- The grid cable box of an outdoor inverter is shut by a lever of glass-filled nylon, 3 thick. An M4 screw at each end locks it. This part sits behind the lever at each screw and takes the clamping force.
- Datum: the lock screw's axis.
- In front: the lever's flat back, with a 4.5 hole for the screw and a 2.6 hole for a 2.5 rivet, 10 to the side and 1 lower. On the rivet's side the lever ends on a slant, 17.4 from the screw's axis at 5 below it and 13.9 at 5 above.
- Behind: a brass insert, 5 outside, flush in a plastic boss of 10.
- The screw is undone and tightened at each service; the part must stay on the lever when the screw is out.
- Rain and salt air.
- Two per inverter, 40,000 a year.

With a 4.5 hole over a 5 mm insert, only a ring of brass 0.25 wide is left to bear on, with plastic round it. Nylon pressed on that ring would creep and the screw would work loose. A metal strip takes the ring's pressure and spreads it over the lever.

Stainless 304 needs no coating here: salt air stains it brown and pits it lightly, but the strip stays sound. The strip is 0.76 thick, 18 x 10, with corners of 2. It is flat with two holes, so a compound die pierces and blanks it in one stroke, and tumbling takes off the burr.

The 4.5 hole passes the lock screw and leaves 2.25 of metal to the nearest end. The 2.6 hole takes the rivet, which keeps the strip on the lever when the screw is out. With the screw in, the two holes also stop it from turning. With the screw out only the rivet's grip does; a strip that has swung is pushed back until the holes line up.

The lever's slanted end sets the length. A strip 26 long would reach 21.5 from the screw's axis on the rivet's side and stand 5 to 7 out past the lever's end, a thin steel edge within reach of the hand that works the lever. At 18 long it ends 13.5 from the axis, lies wholly on the lever and keeps 2.2 of metal beyond the rivet's hole.

The model, in CadQuery:

```python
"""Lever backing. A strip behind the lever that seats on the lock screw's insert.

The origin is the middle of the strip, with y up; the lock screw's axis is at x = -4.5, y = 0.
"""

import cadquery as cq


def grid(xs, ys):
    return [(x, y) for y in ys for x in xs]


def row(middle, pitch, count):
    return [middle + pitch * (k - (count - 1) / 2) for k in range(count)]


def shifted(spots, by, sign=1):
    return [(x + sign * by[0], y + sign * by[1]) for x, y in spots]


CLEAR = {3: 3.4, 4: 4.5, 5: 5.5, 6: 6.6}
LEVER_SCREWS, LEVER_HOLES = grid(row(0, 143, 2), [38]), grid(row(0, 163, 2), [37])
RIVET_D = 2.5
BACKING = (18, 10, 0.76)  # ends short of the lever's slanted end
BACKING_X = 76


strip = cq.Workplane("XY").box(*BACKING).edges("|Z").fillet(2)
for diameter, spots in ((CLEAR[4], LEVER_SCREWS), (RIVET_D + 0.1, LEVER_HOLES)):
    holes = (
        cq.Workplane("XY")
        .pushPoints(shifted(spots[1:], (BACKING_X, LEVER_SCREWS[1][1]), -1))
        .circle(diameter / 2)
        .extrude(BACKING[2], both=True)
    )
    strip = strip.cut(holes)

result = strip
```
